Design the piece that joins a pressed steel handwheel to its shaft. Distances run inward from the shaft's outer end.

The shaft is 12 mm, with a 4 mm cross hole 6 mm in, for a spring pin 20 mm long. The handwheel is 3 mm mild steel sheet with a 22.3 mm centre hole; the inner face of the sheet must sit 23.5 mm in. Its rim is 152 mm across, and the rim's outer edge lies 11 mm in. The pin is driven with the wheel already attached. A hard pull gives 15.2 N m plus 200 N sideways at the rim. The wheel must never work loose, and it stands outdoors. There is free space behind the wheel. 3,000 a year.

Welding is the joint that can't work loose on 3 mm sheet, so the hub is mild steel S235, turned from bar, and coated together with the wheel.

The body is 22 mm across and drops into the wheel's hole. A 30 mm flange, 2.5 mm thick, backs the sheet and sets its position, and the weld runs round the other side. Total length is 26 mm, which gives the shaft a long seat against the sideways pull.

The cross hole is 6 mm from the outer end. That puts it 5 mm beyond the rim's edge, so the pin is driven straight in past the rim. The 20 mm pin ends inside the 22 mm body. It carries 15.2 N m / 12 mm = 1.3 kN at each side of the shaft. The 12 mm bore is reamed after welding, which would otherwise pull it out of round.

The model, in CadQuery:

```python
"""Handwheel hub.

Z runs outward from the flange's inner face at z = 0; the shaft's outer end is at z = 26.
SHAFT_ENDS, HAND_X, HUB_X and HUB_PIN_X run outward along the shaft, from a point 127 mm in from its outer end.
"""

import cadquery as cq

PIN_D = 4
SHAFT_D = 12
SHAFT_ENDS = (-43, 127)
HAND_X = 102
HAND_W = 14
HAND_T = 3
HAND_DISH = ((0, 3), (20, 3), (57, 8), (63, HAND_W - HAND_T / 2))  # middle of the sheet, from the axis to the rim
HUB_X = 101
HUB_D = 22
HUB_FLANGE = 30
HUB_PIN_X = 121
HUB_FLANGE_T = HAND_X + HAND_DISH[0][1] - HAND_T / 2 - HUB_X


def hub_profile():
    end, f, r = SHAFT_ENDS[1] - HUB_X, HUB_FLANGE / 2, HUB_D / 2
    return [(f - 0.5, 0), (f, 0.5), (f, HUB_FLANGE_T), (r, HUB_FLANGE_T), (r, end - 1), (r - 1, end)]


hub = (
    cq.Workplane("XZ")
    .polyline([(SHAFT_D / 2, 0), *hub_profile(), (SHAFT_D / 2, SHAFT_ENDS[1] - HUB_X)])
    .close()
    .revolve(360, (0, 0, 0), (0, 1, 0))
)
pin_hole = (
    cq.Workplane("XZ", origin=(0, 0, HUB_PIN_X - HUB_X))
    .circle(PIN_D / 2)
    .extrude(HUB_FLANGE / 2, both=True)
)

result = hub.cut(pin_hole)
```
